- Joins a 32-inch screen to its bracket. Heights count from the top of the rail that carries the bracket.
- Screen: up to 8 kg, M4 threads on a 100 x 100 mm square, centred at 54 mm; some screens sit 25 mm lower.
- Two strips, 8 mm thick and 22 mm wide, stand between plate and screen at ±50 mm from the middle. They have M5 threads at heights 54 and -48.
- Bracket: a 3 mm web behind the plate, with upright slots for M6 screws at (±17, 36) and (0, 80). The screws come from the back, and the screen hides their far ends.
- The rail's face is 9 mm behind the plate.
- 180 a year, indoors.

With the screen on, nobody can reach the front of this plate, so it has to bring its own threads.

- **Nuts:** three M6 clinch nuts, pressed in on the screen's side. They stand 4 mm out, inside the 8 mm gap that the strips leave.
- **Plate:** flat 3 mm S235, laser-cut and powder-coated. It is 124 mm wide, which leaves 12 mm from the centres of the M4 holes to the edge.
- **Height:** from -60 to 119 mm. The lower end hangs in front of the rail, clear by 9 mm, and gives room for the lower hole pattern.
- **M4 holes:** pairs at 104 and 4 mm, and again at 79 and -21 mm for a screen that sits 25 mm lower. One more pair is at 29 mm.
- **Strips:** four 5.5 mm holes take their M5 screws, so the strips stay on the plate while the screen is offered up.

Corners are rounded to 8 mm, since hands work close to them.

The part in build123d (millimetres):

```python
"""VESA plate."""

import math
from typing import NamedTuple
from build123d import *

CLEAR = {3: 3.4, 4: 4.5, 5: 5.5, 6: 6.6, 8: 9, 10: 11, 12: 13.5}
CLINCH = {4: (5.4, 7.9, 0.9, 2), 5: (6.4, 8.7, 0.9, 2), 6: (8.7, 11, 0.9, 4), 8: (10.5, 12.7, 1.4, 5.5), 10: (14, 17.4, 3, 7.5)}  # clinch nuts: shank, body, and their heights
BRACKET_T, BRACKET_FACE = 3, 49
VESA_PLATE = (124, -60, 119)
VESA_PITCH = 100
VESA_TOP = 104
X, Y, Z = Vector(1, 0, 0), Vector(0, 1, 0), Vector(0, 0, 1)
BOTH = (1, -1)


def sin(degrees):
    return math.sin(math.radians(degrees))


def cos(degrees):
    return math.cos(math.radians(degrees))


def tan(degrees):
    return math.tan(math.radians(degrees))


def at(point, z=Z, x=None):
    """A place whose z points the given way. A screw's place is the face under its head, with z toward the driver."""
    return Location(Plane(point, x_dir=x, z_dir=z))


def behind(places, thickness):
    """The places of the nuts for these screws."""
    return [place * Rot(180, 0, 0) * Pos(0, 0, thickness) for place in places]


def rectangle(x0, x1, y0, y1, r=0):
    return [(x0, y0, r), (x1, y0, r), (x1, y1, r), (x0, y1, r)]


def outline(points):
    """A flat face through the corners (x, y) or (x, y, radius)."""
    spots, corners, edges = [Vector(p[0], p[1]) for p in points], [], []
    for k, (point, here) in enumerate(zip(points, spots)):
        back, on = (spots[k - 1] - here).normalized(), (spots[(k + 1) % len(spots)] - here).normalized()
        r, half = point[2] if len(point) > 2 else 0, back.get_angle(on) / 2
        corners.append((here + back * r / tan(half), here + (back + on).normalized() * (r / sin(half) - r), here + on * r / tan(half)) if r else (here,))
    for corner, following in zip(corners, corners[1:] + corners[:1]):
        if len(corner) == 3:
            edges.append(Edge.make_three_point_arc(*corner))
        if (following[0] - corner[-1]).length > 1e-6:
            edges.append(Edge.make_line(corner[-1], following[0]))
    return Face(Wire(edges))


def bore(places, section):
    """Cuts a hole of the half section (radius, depth) under each place."""
    points = [(0, -section[0][1]), *[(r, -depth) for r, depth in section], *([(0, -section[-1][1])] if section[-1][0] else [])]
    tool = Solid.revolve(Plane.XZ * outline(points), 360, Axis.Z)
    add([tool.moved(place) for place in places], mode=Mode.SUBTRACT)


def holes(places, d, depth):
    bore(places, [(d / 2, 0), (d / 2, depth)])


def clinch_holes(seats, t):
    """seats: {thread: places of the clinch nuts on the sheet's far face}."""
    for size, places in seats.items():
        holes(places, CLINCH[size][0], t)


class Side(NamedTuple):
    """One flat of a sheet-metal piece. u and v lie in its face, the metal lies behind it, and root is where a bend ends."""
    origin: Vector
    u: Vector
    v: Vector
    out: Vector
    t: float
    root: tuple = ()

    def point(self, u, v, lift=0):
        return self.origin + self.u * u + self.v * v + self.out * lift

    def places(self, spots, lift=0):
        return [at(self.point(u, v, lift), self.out, self.u) for u, v in spots]

    def face(self, points):
        return Plane(self.origin, x_dir=self.u, z_dir=self.u.cross(self.v)) * outline(points)


def panel(side, points, folds=None, radius=None):
    """Adds one flat, drawn to the sharp corners of its bends, and returns the sides that these bends begin.

    folds: {number of the edge: angle} or {number: (angle, short at its start, short at its end)}; a positive angle folds away from the face.
    On a new side, u is the piece's own coordinate along the bend and v the distance from the corner; its points run from low u to high u.
    """
    t, r, first = side.t, radius or side.t, len(side.root) // 2
    points = [*side.root[:1], *points, *side.root[1:]]
    folds = {k + first: f if isinstance(f, tuple) else (f, 0, 0) for k, f in (folds or {}).items()}
    spots, count = [Vector(p[0], p[1]) for p in points], len(points)
    sense = math.copysign(1, sum(a.cross(b).Z for a, b in zip(spots, spots[1:] + spots[:1])))
    ways = [(spots[(k + 1) % count] - spots[k]).normalized() for k in range(count)]
    outs = [way.cross(Z) * sense for way in ways]
    backs = [(r + t * (folds[k][0] > 0)) * tan(abs(folds[k][0]) / 2) if k in folds else 0 for k in range(count)]
    flat = []
    for k, spot in enumerate(spots):
        if backs[k] or backs[k - 1]:
            spot = spot + (ways[k] * backs[k - 1] - ways[k - 1] * backs[k]) / -ways[k].dot(outs[k - 1])
        flat.append((spot.X, spot.Y, *points[k][2:]))
    extrude(side.face(flat), t, dir=-side.out)
    sides = []
    for k, (angle, short_a, short_b) in folds.items():
        along, away = (side.u * w.X + side.v * w.Y for w in (ways[k], outs[k]))
        a = side.point(*flat[k][:2]) + along * (short_a or 0.5 * ((k - 1) % count in folds))
        b = side.point(*flat[(k + 1) % count][:2]) - along * (short_b or 0.5 * ((k + 1) % count in folds))
        axis = Axis(a + side.out * (-r - t if angle > 0 else r), side.out.cross(away) * angle)
        revolve(Face(Wire.make_polygon([a, b, b - side.out * t, a - side.out * t])), axis, abs(angle))
        u = along * math.copysign(1, max(along, key=abs))
        corner = a + away * backs[k]
        root = tuple((p, backs[k]) for p in sorted((a.dot(u), b.dot(u))))
        sides.append(Side(corner - u * corner.dot(u), u, away * cos(angle) - side.out * sin(angle), side.out * cos(angle) + away * sin(angle), t, root))
    return sides


def pierce(side, d, spots):
    holes(side.places(spots), d, side.t)


VESA_SCREWS = [at((x, BRACKET_FACE - BRACKET_T, z), -Y) for x, z in ((-17, 36), (17, 36), (0, 80))]
VESA_NUTS = {6: behind(VESA_SCREWS, 2 * BRACKET_T)}
VESA_PAD_SCREWS = [at((s * VESA_PITCH / 2, BRACKET_FACE, z), -Y) for s in BOTH for z in (VESA_TOP - VESA_PITCH / 2, VESA_PLATE[1] + 12)]
VESA_SPARE_Z = [VESA_TOP - VESA_PITCH * k / 4 for k in (1, 3, 5)]  # holes for a screen that sits lower


def vesa_spots():
    return [(s * VESA_PITCH / 2, z) for s in BOTH for z in (VESA_TOP, VESA_TOP - VESA_PITCH)]


face, (width, low, high) = Side(Y * BRACKET_FACE, X, Z, -Y, BRACKET_T), VESA_PLATE
with BuildPart() as part:
    panel(face, rectangle(-width / 2, width / 2, low, high, 8))
    clinch_holes(VESA_NUTS, BRACKET_T)
    holes(VESA_PAD_SCREWS, CLEAR[5], BRACKET_T)
    pierce(face, CLEAR[4], vesa_spots() + [(s * VESA_PITCH / 2, z) for s in BOTH for z in VESA_SPARE_Z])

result = part.part
```
